Each deck hatch of our boat needs a seal between lid and coaming; five hatches a boat make 50 seals a year.

The coaming surrounds an opening of 820 × 660 mm with 40 mm corner radii. Its top is flat and 10 mm wide. With the lid shut, the lid's flat underside lies 8 mm above it. The seal stays on the lid when that opens.

There is only one latch, at the middle of the front edge, with hinges at the back. One hand has to push the lid shut, so keep the force at the front edge under 200 N. Spray, rain and sun-warmed decks; the lid may sit a few millimetres off centre.

With a single latch the seal must be soft, or the lid's corners will stand off. I use soft foam 12 mm thick, which the 8 mm gap squeezes by a third. At about 10 kPa over the coaming's top, some 2,920 mm long and 10 wide, the whole ring pushes back with 290 N. The hinges take half, and the hand about 145 N.

The ring is 16 mm wide: 3 mm more than the coaming on either side, so a lid that sits slightly off centre still seals. That makes it 846 × 686 mm outside and 814 × 654 inside, with corners concentric to the coaming's.

It is cut by laser from sheet in one closed ring, so there is no butt joint to leak, and it is glued to the lid.

The model, in build123d:

```python
"""Gasket."""

from build123d import *

ADD = Mode.ADD
CUT = Mode.SUBTRACT
OPENING = (820, 660)
COAMING = 10
GASKET_T = 12
GASKET_LAP = 3


def outline(points):
    """A face through (u, v) or (u, v, corner radius)."""
    with BuildSketch() as sketch:
        Polygon(*[p[:2] for p in points], align=None)
        for u, v, radius in (p for p in points if len(p) > 2):
            fillet(sketch.vertices().sort_by_distance((u, v, 0))[0], radius)
    return sketch.face()


def oblong(width, length, radius=0, at=(0, 0)):
    return [(at[0] + a * width / 2, at[1] + b * length / 2, *([radius] if radius else [])) for a, b in ((1, 1), (-1, 1), (-1, -1), (1, -1))]


def prism(points, plane, start, end, mode=ADD):
    extrude(plane.offset(start) * outline(points), end - start, dir=plane.z_dir, mode=mode)


def along_z(points, z0, z1, mode=ADD):
    prism(points, Plane.XY, z0, z1, mode)


with BuildPart() as gasket:
    for out, mode in ((COAMING + GASKET_LAP, ADD), (-GASKET_LAP, CUT)):
        along_z(oblong(*[v + 2 * out for v in OPENING], 40 + out), 0, GASKET_T, mode)

result = gasket.part
```
